Each of the two friction hinges on a centrifuge lid resists with 5.5 N m, and the lid's 1.5 mm steel liner is too thin to take that at the hinge alone. Design the part that carries this torque forward to a stiffer zone of the liner; we need 4,000 a year, for left and right hinges. Measure forward from the hinge axis and outboard from the hinge's middle. The hinge leaf clamps on two M4 studs 42 mm forward, 11 mm to either side. The stiff zone offers one M4 stud, 156 mm forward and 40 mm outboard. A hexagonal spacer, 8 mm across flats, rises from the liner 58 mm forward, in line with the hinge. The space ends 32 mm forward of the axis and 53 mm outboard. It's dry inside the lid.

The torque has to become a pair of forces as far apart as the studs allow. Over 114 mm, 5.5 N m is only 48 N at the front stud, which thin sheet can accept.

A flat plate does this without any bends. I cut it by laser from 4 mm mild steel, then tumble and zinc it. It is 68 mm wide at the hinge, where the bending is greatest, and narrows toward the front stud. At the hinge's studs 59 mm of width remains beside the holes: 5,500 / 157 = 35 MPa. Strength would allow thinner plate, but the lid would feel springy; 4 mm is 2.4 times as stiff as 3 mm. A 40 mm radius blends the change of width.

An 11 mm hole lets the spacer pass. Turned over, the same plate fits the other side, so one drawing covers both.

The part in build123d (millimetres):

```python
"""Hinge arm. Takes the hinge's torque forward to the liner's stiff zone.

x runs outboard from the lid's middle, with the hinge's middle at x = 131; y runs rearward, with the hinge axis at y = 426.
"""

from build123d import *

CLEAR = {2: 2.4, 3: 3.4, 4: 4.5, 5: 5.5, 6: 6.6}
HINGE_X = 131
HINGE_PITCH = 22
HINGE_LEAF_Y = 384
ARM_T, ARM_STUDS = 4, [(-171, 270), (171, 270)]
NOTCH_Y = 394
SPACERS = [(-HINGE_X, 368), (HINGE_X, 368)]
CUT = Mode.SUBTRACT
SIDES = (-1, 1)


def hinge_holes(y):
    return [(s * HINGE_X + t * HINGE_PITCH / 2, y) for s in SIDES for t in SIDES]


def outline(*corners):
    """A face through corners (x, y) or (x, y, radius)."""
    with BuildSketch() as sketch:
        with BuildLine():
            Polyline(*[c[:2] for c in corners], close=True)
        make_face()
        for x, y, r in (c for c in corners if len(c) == 3):
            fillet(sketch.vertices().sort_by_distance((x, y, 0))[0], r)
    face = sketch.face()
    return face if face.normal_at().Z > 0 else -face


(x, y), inner, rear = ARM_STUDS[1], HINGE_X - 19, NOTCH_Y - 1
with BuildPart() as arm:
    with BuildSketch():
        add(outline((inner, rear, 3), (x + 9, rear, 3), (x + 9, y - 9, 8), (x - 9, y - 9, 8), (x - 17, 315, 40), (inner, 360, 10)))
        with Locations((x, y), *hinge_holes(HINGE_LEAF_Y)[2:]):
            Circle(CLEAR[4] / 2, mode=CUT)
        with Locations(SPACERS[1]):
            Circle(5.5, mode=CUT)
    extrude(amount=ARM_T / 2, both=True)

result = arm.part
```
